- Upper plate of a floor-standing drive box; a swing table's reducer hangs from it.
- Datum: the box's centre. The box is 570 by 446 mm over its frame.
- Reducer: axis 120 mm from the centre, along the length. Its 190 mm flange bears from below, and its 150 mm nose comes up through the plate. Twelve M8 screws on a 176 mm circle come from below.
- Side panels: four M4 screws along each long edge, 180 mm apart.
- Two buffer posts are fixed on top.
- Load: 690 N m of swing torque at peak, and about 250 N m tilting (estimated).
- The swing axis must stand square to the box's foot. Paint mist; 60 a year.

The reducer sets the demands: its seat must be flat and square after all the welding is done. So the plate is laser-cut from 15 mm S235 and welded into the box, and the seat is milled only after stress relief. The seat is 192 mm across and 1 mm deep, so the cutter cleans up the whole flange area and leaves the rest alone.

14 mm remains. The M8 x 35 screws pass the reducer's 22 mm flange and engage 13 mm of it, which is 1.6 diameters of thread without nuts on top. The peak torque puts only 690 / 0.088 / 12 = 650 N on each.

The 150 mm hole centres the reducer by its nose, and is bored in the same set-up as the seat. The plate is also thick enough for M4 threads in the middle of its edges, so the panels need no flanges.

The part in FreeCAD (millimetres):

```python
"""Table top. Its underside lies on z = 0, the box's centre at x = -465 and the reducer's axis at x = -345."""

import math
import FreeCAD as App
import Part
from FreeCAD import Vector

PITCH = {4: 0.7}
skim = 1  # how deep a seat is milled into a plate after welding
lead = 0.5  # lead-in chamfer


class large:
    flange = 190
    nose = 150
    case_pcd = 176
    case_m = 8


class drive:
    case_screws = 12


class table:
    x = -345
    left = -750
    right = -180
    w = 446
    top_t = 15


def polar(r, degrees):
    return Vector(r * math.cos(math.radians(degrees)), r * math.sin(math.radians(degrees)), 0)


def pilot(m, depth):
    """Diameter and depth of the drilled hole that a tap follows."""
    return m - PITCH[m], depth + 2.5 * PITCH[m]


def tapped(place, way, m, depth):
    """A blind tapped hole that runs from place along way, with its pilot hole."""
    d, drilled = pilot(m, depth)
    return [Part.makeCylinder(m / 2, depth, place, way), Part.makeCylinder(d / 2, drilled, place, way)]


table.middle = (table.left + table.right) / 2
table.length = table.right - table.left
table.seat = large.flange + 2
panel_top_screws = [table.middle + k * (table.length - 30) / 6 for k in (-3, -1, 1, 3)]

# The swing reducer hangs under it
axis = Vector(table.x, 0, 0)
part = Part.makeBox(table.length, table.w, table.top_t, Vector(table.left, -table.w / 2, 0))
part = part.cut(Part.makeCylinder(table.seat / 2, skim, axis))
part = part.cut(Part.makeCylinder(large.nose / 2, table.top_t + 1, axis))
part = part.cut(Part.makeCone(large.nose / 2 + lead, large.nose / 2, lead, axis + Vector(0, 0, skim)))

holes = []

# reducer screws
for k in range(drive.case_screws):
    place = axis + polar(large.case_pcd / 2, (k + 0.5) * 360 / drive.case_screws)
    holes.append(Part.makeCylinder(large.case_m / 2, table.top_t + 1, place))

# panel screws
for s in (-1, 1):
    for x in panel_top_screws:
        holes += tapped(Vector(x, s * table.w / 2, table.top_t / 2), Vector(0, -s, 0), 4, 8)

for hole in holes:
    part = part.cut(hole)

result = part
Part.show(result)
```
